When a robot's laser head is set up, its front may touch a fixture. Something expendable should take that touch before the lens housing does.

The head's holder has a flat nose, 20 mm wide and 63 mm high, with two M4 threads one above the other, 40 mm apart. Measured from the midpoint between them:

- the holder's top edge is 31.5 mm up;
- above it, up to 42.5 mm, stands the round flange of the lens housing, 58 mm in diameter, its front 8 mm behind the nose.

Allow 500 N pushing straight back at the top edge. A full-speed crash is not covered. Fitters replace the part with the head in place. Keep it light; 200 a year.

The lens flange is already 8 mm behind the nose, so a flat plate on the nose, with the screw heads on it, is struck first by anything flat. It only has to rise far enough to stand in front of the flange.

It measures 36 x 71 mm and reaches 42 mm above the midpoint, practically to the top of the flange. At 36 mm it is wider than the nose but narrower than the flange, so a thin object coming from the side can still reach the housing.

The material is 3 mm 6061-T6, cut by laser and anodised. The plate overhangs the holder's top edge by 10.5 mm. Counting only the 20 mm of width that the nose backs, 500 N gives 500 x 10.5 / (20 x 3² / 6) = 175 MPa. That is below the alloy's yield, so it stays straight. Two M4 screws at the front release it. Their cap heads stand 4 mm proud, so a tall flat face strikes them before the plate. The nose backs them, but the knock may bruise their sockets: pliers then turn the heads, and new screws go in with the new plate.

The model, in build123d:

```python
"""Head guard. The plate on the holder's nose, which takes a knock ahead of the collimator."""

import math
from typing import NamedTuple
from build123d import *

def facing(way, x=0.0, y=0.0, z=0.0):
    """The plane at a point that looks along a link's axis. On "-y" its x and y are the link's x and z, on "+x" its y and z."""
    normal, across = {"+x": ((1, 0, 0), (0, 1, 0)), "-x": ((-1, 0, 0), (0, -1, 0)), "+y": ((0, 1, 0), (-1, 0, 0)),
                      "-y": ((0, -1, 0), (1, 0, 0)), "+z": ((0, 0, 1), (1, 0, 0)), "-z": ((0, 0, -1), (1, 0, 0))}[way]
    return Plane((x, y, z), x_dir=across, z_dir=normal)


def corner_arcs(corners, inset=0.0):
    """Start, middle and end of each rounded corner (x, y, r) of an anticlockwise polygon, drawn in by inset."""
    arcs = []
    for before, here, after in zip([corners[-1], *corners], corners, [*corners[1:], corners[0]]):
        point = Vector(here[:2])
        come, go = (point - Vector(before[:2])).normalized(), (Vector(after[:2]) - point).normalized()
        turn = math.atan2(come.cross(go).Z, come.dot(go))
        inward = Vector(-come.Y - go.Y, come.X + go.X).normalized()
        point += inward * (inset / math.cos(turn / 2))
        r = max(here[2] - math.copysign(1, turn) * inset, 0.5) if len(here) > 2 else 0
        leg = r * abs(math.tan(turn / 2))
        arcs.append((point - come * leg, point + inward * math.copysign(r / math.cos(turn / 2) - r, turn), point + go * leg))
    return arcs


def outline(corners, inset=0.0):
    arcs, edges = corner_arcs(corners, inset), []
    for (start, middle, end), (following, _, _) in zip(arcs, [*arcs[1:], arcs[0]]):
        if (end - start).length > 1e-6:
            edges.append(Edge.make_three_point_arc(start, middle, end))
        if (following - end).length > 1e-6:
            edges.append(Edge.make_line(end, following))
    return Wire(edges)


def slab(at, corners, z0, z1, inset=0.0):
    """A rounded polygon on a plane, extruded from z0 to z1."""
    return Solid.extrude(at.offset(z0) * Face(outline(corners, inset)), at.z_dir * (z1 - z0))


def box_of(x0, x1, y0, y1, r=0.0):
    return [(x, y, r) if r else (x, y) for x, y in ((x0, y0), (x1, y0), (x1, y1), (x0, y1))]


METRIC = {3: (0.5, 3.4, 6.5, 5.5, 2.5), 4: (0.7, 4.5, 8, 7, 3), 5: (0.8, 5.5, 10, 8.5, 4), 6: (1, 6.6, 11, 10, 5), 8: (1.25, 9, 15, 13, 6),
          10: (1.5, 11, 18, 16, 8), 12: (1.75, 13.5, 20, 18, 10), 20: (2.5, 22, 33, 30, 17)}


class Bolts(NamedTuple):
    """A set of cap screws. Their heads bear on the plane, and the thread begins grip below it."""
    at: Plane
    points: tuple
    size: int
    length: float
    grip: float

    def on(self, place):
        return self._replace(at=Plane(place * self.at.location))


PLAN = facing("+z")
BEAM_X = 290
HOLDER_TOP = -55
HOLDER_LOW = -118
HOLDER_NOSE = facing("+x", BEAM_X + 37, 0, (HOLDER_TOP + HOLDER_LOW) / 2)
GUARD_BOLTS = Bolts(HOLDER_NOSE.offset(3), ((0, -20), (0, 20)), 4, 10, 3)


def screw_holes(bolts):
    with Locations(*bolts.points):
        Hole(METRIC[bolts.size][1] / 2)


with BuildPart() as part:
    add(slab(PLAN, box_of(-18, 18, -29, 42, 4), 0, GUARD_BOLTS.grip))
    screw_holes(GUARD_BOLTS)

result = part.part
```
